- Covers the place where two cables enter the top of a motor, and clamps their strain reliefs.
- Datum: the motor's axis (y up) and the rear bell's outer face, z = 0, positive rearwards.
- Motor body: from z = -80 to 0; top at y = 28.2, falling to 28.0 between z = -13 and 0.
- Inside: a connector 16 mm wide, up to y = 34.5, from z = -9.2 to 2.4, with four wires bending upwards.
- Encoder cover behind: 36 mm wide, top at y = 41. Its edge is stepped: a ledge at y = 32.5 from z = 0 to 10, then straight up at z = 10.
- Two 2.9 × 16 tapping screws at (±15, 38), driven from the front; they bite into the cover from z = 10.
- Strain reliefs: soft necks of 7 mm at x = ±4.8 on the joint at z = 10, passing a 2 mm wall.
- Mounting screws are driven past both sides: stay within x = ±18.
- Dry, dusty air; flame-retardant.
- 20,000 a year.

The hood continues the cover's outline, so it is moulded in the same kind of material, PC V0, with 2 mm walls and 0.6° of draft. It is 35.8 mm wide, which keeps the mounting screws' path free.

It is open at the bottom and the rear. The rear edge follows the cover's step, with 0.1 mm of play over its ledge. The underside rises toward the front with the draft and clears the motor's body by 0.3 to 0.4 mm; lowered by 0.2 mm before the mould is cut, it would let in less dust.

Half of each cable opening is in the hood and half in the cover, so a finished cable is laid in rather than threaded through. The openings are 6.6 mm for 7 mm necks; the 0.2 mm of squeeze all round holds the relief and keeps dust out.

The screws run through solid corner blocks, 10 mm long, with 3.2 mm holes. In front of them the corners are scooped out, so the heads seat at z = 0 and 6 mm of thread reaches the cover. The front wall stays 1.8 mm clear of the connector's pins.

The part in CadQuery (millimetres):

```python
"""Cable hood."""

import math
import cadquery as cq

FRAME = 56.4
RECESS = 18  # from the motor's axis to the cover's side
BELL_L = 13
CAST_R = 0.8
MOULD_DRAFT = 0.6
WALL = 2
COVER_CORNER_R = 2.5
TOWER_TOP = 41
ROOT_R = 0.5  # inside corners of the mouldings
SEAM_AT, LEDGE = 10, 32.5
HOOD_SCREWS = [(-15, 38), (15, 38)]
SCALLOP_R = 3.2
BLOCK_R = 2.9
HOOD_HOLE = 3.2
HOOD_PLAY = 0.1
HOOD_EDGE_R, SCALLOP_EDGE_R = 0.8, 1
RELIEF_AT = 4.8
RELIEF_NECK_D = 7
RELIEF_SQUEEZE = 0.2  # a fifth of the neck's wall


def slope(degrees):
    return math.tan(math.radians(degrees))


def drafted(sketch, start, end, angle=MOULD_DRAFT):
    """The sketch extruded from one height to another, narrowing by its draft."""
    return cq.Workplane("XY", origin=(0, 0, start)).placeSketch(sketch).extrude(end - start, taper=angle)


def corner_blocks(r):
    """The two upper corners of hood and cover, cut off round the hood screws."""
    x, y = HOOD_SCREWS[1]
    return (
        cq.Sketch()
        .push([(-x - 10, y + 10), (x + 10, y + 10)])
        .rect(20 + 2 * r, 20 + 2 * r)
        .reset()
        .vertices()
        .fillet(r)
    )


def relief_holes():
    return (
        cq.Workplane("XZ", origin=(0, TOWER_TOP - WALL / 2, SEAM_AT))
        .pushPoints([(-RELIEF_AT, 0), (RELIEF_AT, 0)])
        .circle(RELIEF_NECK_D / 2 - RELIEF_SQUEEZE)
        .extrude(WALL, both=True)
    )


HOOD_SHRINK = SEAM_AT * slope(MOULD_DRAFT)  # the cover's draft at the seam


def hood_outline(inset=0):
    half, top = RECESS - HOOD_SHRINK - inset, TOWER_TOP - HOOD_SHRINK - inset
    bottom = FRAME / 2 + HOOD_PLAY - 2 * inset
    return (
        cq.Sketch()
        .push([(0, (top + bottom) / 2)])
        .rect(2 * half, top - bottom)
        .reset()
        .vertices(">Y")
        .fillet(CAST_R if inset else COVER_CORNER_R - HOOD_SHRINK)
    )


def hood_skin():
    def is_brink(e):
        c = e.Center()
        return (
            math.isclose(c.z, -BELL_L / 2, abs_tol=0.1)
            and c.y > LEDGE
            and (c.y > TOWER_TOP - 0.5 or abs(c.x) > RECESS - 0.5)
        )

    skin = drafted(hood_outline(), SEAM_AT, -BELL_L).cut(drafted(corner_blocks(SCALLOP_R), -BELL_L, 0))
    skin = skin.edges().filter(is_brink).fillet(SCALLOP_EDGE_R)
    return skin.faces("<Z").edges("not <Y").fillet(HOOD_EDGE_R)


def hood_room():
    screw_hole = cq.Solid.makeCone(HOOD_HOLE / 2 - 0.05, HOOD_HOLE / 2 + 0.06, SEAM_AT)
    screw_holes = cq.Workplane("XY").pushPoints(HOOD_SCREWS).eachpoint(lambda loc: screw_hole.moved(loc))
    ledge = (
        cq.Workplane("YZ")
        .polyline([
            (FRAME / 2, -HOOD_PLAY),
            (LEDGE + HOOD_PLAY, -HOOD_PLAY),
            (LEDGE + HOOD_PLAY + SEAM_AT * slope(1), SEAM_AT),
            (FRAME / 2, SEAM_AT),
        ])
        .close()
        .extrude(FRAME / 2, both=True)
    )
    return (
        drafted(hood_outline(WALL), SEAM_AT, WALL - BELL_L)
        .faces("<Z")
        .edges()
        .fillet(ROOT_R)
        .cut(drafted(corner_blocks(BLOCK_R), 0, SEAM_AT))
        .cut(drafted(corner_blocks(SCALLOP_R + WALL - 0.2), -BELL_L, WALL))
        .union(screw_holes)
        .union(ledge)
    )


def make_cable_hood():
    return hood_skin().cut(hood_room()).cut(relief_holes())


result = make_cable_hood()
```
